The hydraulic oil of a seabed excavator is kept in an upright round tank. This part is the tank's floor and its foot.

- The tank's wall is a 316 stainless cylinder, 420 outside and 4 thick, welded on top, central.
- The deck underneath is flat steel with four M16 threads in a square of 390 × 390, central to the tank.
- Hexagon bolts go in from above, beside the wall, and need room for a socket.
- Full, the tank weighs about 2 kN. The oil is kept 0.5 bar above the sea, with relief at 1 bar.
- Water and sludge settle on this floor and must not rust it.
- Production: two a year.

Water will lie on the inside, so the floor is 316 like the wall, which also makes the weld like to like. It is laser-cut from 10 mm plate, and one piece serves as both floor and foot.

A square of 460 puts the bolts in its corners, outside the round wall. Each bolt's centre is 195 × √2 − 210 = 66 from the wall, enough for a socket on a 24 mm hexagon, and 35 from the edges. The holes are 17.5 and the corners are rounded to 25.

The deck supports the plate against the oil's weight and pressure. Even unsupported, and with its edge free to turn because the thin wall cannot clamp it, 1 bar would give only 1.24 × 0.1 × 206² / 10² = 53 MPa.

The part in OpenSCAD (millimetres):

```openscad
// Tank base.

$fn = 192;

CLEAR_16 = 17.5;
TANK_BASE = 460;
TANK_BASE_R = 25;
TANK_BASE_T = 10;
TANK_BOLTS = [for (x = [-195, 195], y = [-195, 195]) [x, y]];

// Round holes at the given places.
module holes(diameter, places) {
    for (place = places)
        translate(place) circle(d = diameter);
}

linear_extrude(TANK_BASE_T)
    difference() {
        offset(r = TANK_BASE_R)
            square(TANK_BASE - 2 * TANK_BASE_R, center = true);
        holes(CLEAR_16, TANK_BOLTS);
    }
```
